To float level, a flooded hull-cleaning robot needs at least 350 g of lift inside each of its four roller tubes. The tube's bore is 71 mm, with 120 mm of length between end stops and a fixed 10 mm axle through the middle that the turning filling must not touch. Four equal pieces share 100 mm of that length, and a thinner trimming piece takes the rest. They must stay put without rattling, work under 1 bar of sea water, and go in by hand before the axle does; 8,000 pieces a year.

Lift under pressure calls for closed cells that hold their shape, so the disc is cut from rigid closed-cell PVC foam of 60 kg/m³. Foam soft enough to spring into the tube would lose about a quarter of its volume at 1 bar: a 73 mm disc would then lift some 66 g, four with a 20 mm trimming piece about 320 g of the 350 g, and at about 66 mm across they would lie loose in the bore. Flat discs come straight from sheet and need no mould.

Each is 25 mm thick, a quarter of the 100 mm. At 70.5 mm across, round a 16 mm hole, it fills about 93 cm³. At the surface that lifts some 89 g after its own 6 g, so four give about 357 g before the trimming piece is counted. 1 bar takes less than 1% of their volume, or 4 g of lift, which leaves at least 353 g at depth.

The disc is cut at 70.5 mm, 0.5 mm under the bore, and slips in by hand. A few dabs of neutral-cure silicone sealant on its rim hold it in the tube and keep it from rattling. The 16 mm hole leaves 3 mm round the axle, so the foam turns with the roller and does not rub.

The trimming piece's designer is asked for the same foam, cut at 70.5 mm without a slit and held by the same sealant, and for a thickness of 17 mm instead of 20 mm. Rigid pieces do not give between the end stops, and foam sheet may run 0.5 mm thick, or 2.5 mm over the five pieces; the 3 mm left over makes room for that. The trimming piece then adds some 61 g of lift.

The part in CadQuery (millimetres):

```python
"""Float."""

import cadquery as cq

FLOAT_D = 70.5  # rigid PVC foam: slips into the tube's 71 mm bore, held by dabs of silicone sealant
FLOAT_THICK = 25
FLOAT_HOLE = 16


def ring(bore, d, long):
    return cq.Workplane("XY").circle(d / 2).circle(bore / 2).extrude(long)


result = ring(FLOAT_HOLE, FLOAT_D, FLOAT_THICK)
```
